The job is to join a motor's magnet ring to its shaft and its propeller, at up to 29,000 rpm (unloaded, on a full battery) and 50 mN·m, with the propeller pulling upward at up to 4.4 N. Heights are from the ring's upper edge. The steel ring is 23 mm outside and 21.4 inside. Fourteen magnets, 3.7 wide and 1.5 thick, must be evenly spaced inside it, their upper ends at -1.0. The shaft is 2.02 mm where it is held. It has a shoulder at +0.9 for the piece to rest on and ends at +6.0, where it must enter a 2.3 mm deep pilot in the propeller adapter. The adapter, 15 mm across, bolts on top with four M2 screws at 4.6 mm radius, which reach 3.0 deep. The fixed winding below rises to -0.1 and needs cooling air. The fixed bearing tube in its middle rises to 0.0. Build 8,000 a year, light and well balanced.

Everything here must run true, so the cap is turned from 6061-T6 bar, then milled for the vents and magnet pockets. The top face is at +4.2, which puts 1.8 mm of shaft into the adapter's pilot. The roof over the shaft is 3.3 mm thick. That gives the 2.00 mm bore its press length and the M2 threads room for 3 mm of screw. With 0.02 mm of interference the bore grips at over 100 MPa, so at a friction of 0.1 its 20.7 mm² hold over 200 N against the propeller's 4.4. The underside at +0.9 leaves 1.0 mm over the winding and 0.9 over the bearing tube.

A spigot goes 2.2 mm down inside the ring with 0.02 of bond gap all round, and a 23 mm rim rests on the ring's edge. The spigot's last 1.2 mm is cut into fourteen pockets 3.8 wide. The teeth left between them space the magnets while the adhesive sets, so no separate jig is needed.

Outside the adapter's seat the roof slopes down to the rim, which saves weight where it spins fastest. Five curved vents, 3.8 mm wide, open straight above the winding. The adapter's edge overhangs their inner 1.4 mm and leaves 2.4 mm clear.

CAD program (build123d, mm):

```python
"""Bell cap, upright. The ring's upper edge, from which the brief measures heights, is at z = 11.4."""

from math import cos, radians, sin
from build123d import *

EDGE_BREAK = 0.2
BELL_D = 23
TUBE_TOP = 11.4
BEARING_BORE = 2
STATOR_Z = 4.4
STATOR_H = 6
POLES = 14
MAGNET_W = 3.7
BOND = 0.02
POCKET_W, POCKET_H = MAGNET_W + 0.1, 1.2  # a crown of teeth on the bell cap spaces the magnets
RING_Z, RING_H, RING_BORE = 3.6, 7.8, 21.4
COLLAR_T = 0.9  # the shaft is pressed into the cap up to its collar, which stands on the upper bearing's inner ring
CAP_SPIGOT_Z, CAP_SEAT_Z, CAP_ROOF_Z = STATOR_Z + STATOR_H, RING_Z + RING_H, TUBE_TOP + COLLAR_T
CAP_TEETH_Z = CAP_SPIGOT_Z - POCKET_H
CAP_RIM_Z, CAP_TOP, CAP_TOP_D, CAP_BORE = 12.5, 15.6, 12.6, 20
VENTS, VENT_R, VENT_W, VENT_SPAN = 5, 8, 3.8, 22
ADAPTER_SCREW_R = 4.6


def polar(r, angle, z=0):
    return Vector(r * cos(radians(angle)), r * sin(radians(angle)), z)


ADAPTER_HOLES = [tuple(polar(ADAPTER_SCREW_R, 90 * k))[:2] for k in range(4)]


def vents():
    with BuildSketch() as s:
        for k in range(VENTS):
            with BuildLine(mode=Mode.PRIVATE) as arc:
                CenterArc((0, 0), VENT_R, 360 / VENTS * k - VENT_SPAN / 2, VENT_SPAN)
            SlotArc(arc.edge(), VENT_W)
    return s.sketch


spigot = RING_BORE / 2 - BOND
with BuildPart() as cap:
    with BuildSketch(Plane.XZ):
        Polygon((0, CAP_ROOF_Z), (CAP_BORE / 2, CAP_ROOF_Z), (CAP_BORE / 2, CAP_TEETH_Z), (spigot - EDGE_BREAK, CAP_TEETH_Z),
                (spigot, CAP_TEETH_Z + EDGE_BREAK), (spigot, CAP_SEAT_Z), (BELL_D / 2, CAP_SEAT_Z), (BELL_D / 2, CAP_RIM_Z),
                (CAP_TOP_D / 2, CAP_TOP), (0, CAP_TOP), align=None)
    revolve(axis=Axis.Z)
    with BuildSketch(Plane.XY.offset(CAP_TEETH_Z)):
        with PolarLocations(CAP_BORE / 2, POLES):
            Rectangle(2, POCKET_W)
    extrude(amount=POCKET_H, mode=Mode.SUBTRACT)
    extrude(vents(), CAP_TOP, mode=Mode.SUBTRACT)
    with Locations((0, 0, CAP_TOP)):
        Hole(BEARING_BORE / 2)
        with Locations(ADAPTER_HOLES):
            Hole(2 / 2)

result = cap.part
```
